When the gland nut on our connector is tightened, it turns, and bare rubber behind it would wind up and creep. Put something between them that passes on the thrust but not the twist.

Measured from the nut's inner face, z = 0, the rubber grommet's flat rear face is at z = 8.2 when the nut is home. The grommet is 41.2 mm outside and 28 inside. The surrounding bore is 41.4 at its end, z = 1.5, and 41.2 deeper in. Between the nut and that end lies an O-ring, 40 bore and 2 thick, which needs a seat to stay on when the nut is removed. The nut is moulded in PA6; its hole is 37 across, and cords up to 28 pass through. Wet, outdoors; one per connector, 10,000 a year.

Nylon slides on nylon far more easily than on rubber, so a plain PA6 ring already tends to stand still with the grommet while the nut turns behind it. To make sure, 48 small half-round teeth line the inner edge at the rubber's end, 1 mm deep. The rubber presses in between them. The nut's side stays smooth.

The ring is 8.2 mm long, to fill the space between nut and rubber. At the nut it is 41 mm outside, which stretches the O-ring by 1 mm and holds it there when the joint is opened, and still clears the bore. The hole matches the nut's 37 mm, so the wall is an even 2 mm. One degree of draft, inside and out, lets the part leave a simple two-part injection mould.

The model, in CadQuery:

```python
"""Support washer."""

import math
import cadquery as cq

NUT_WALL = 3.8
GLAND_R = 20.6
GROMMET_Z = -141
NUT_Z = -153
NUT_HOLE_R = 18.5

length = GROMMET_Z - NUT_Z - NUT_WALL
narrowing = length * math.tan(math.radians(1))

washer = (
    cq.Workplane("XZ")
    .polyline([
        (NUT_HOLE_R, 0),
        (GLAND_R - 0.1, 0),
        (GLAND_R - 0.1 - narrowing, length),
        (NUT_HOLE_R - narrowing, length),
    ])
    .close()
    .revolve(360, (0, 0, 0), (0, 1, 0))
)

# teeth grip the rubber while the nut slides on the washer's back
teeth = (
    cq.Workplane("XY", origin=(0, 0, length - 1))
    .polarArray(NUT_HOLE_R + 0.1, 0, 360, 48)
    .circle(0.7)
    .extrude(1)
)

result = washer.union(teeth)
```
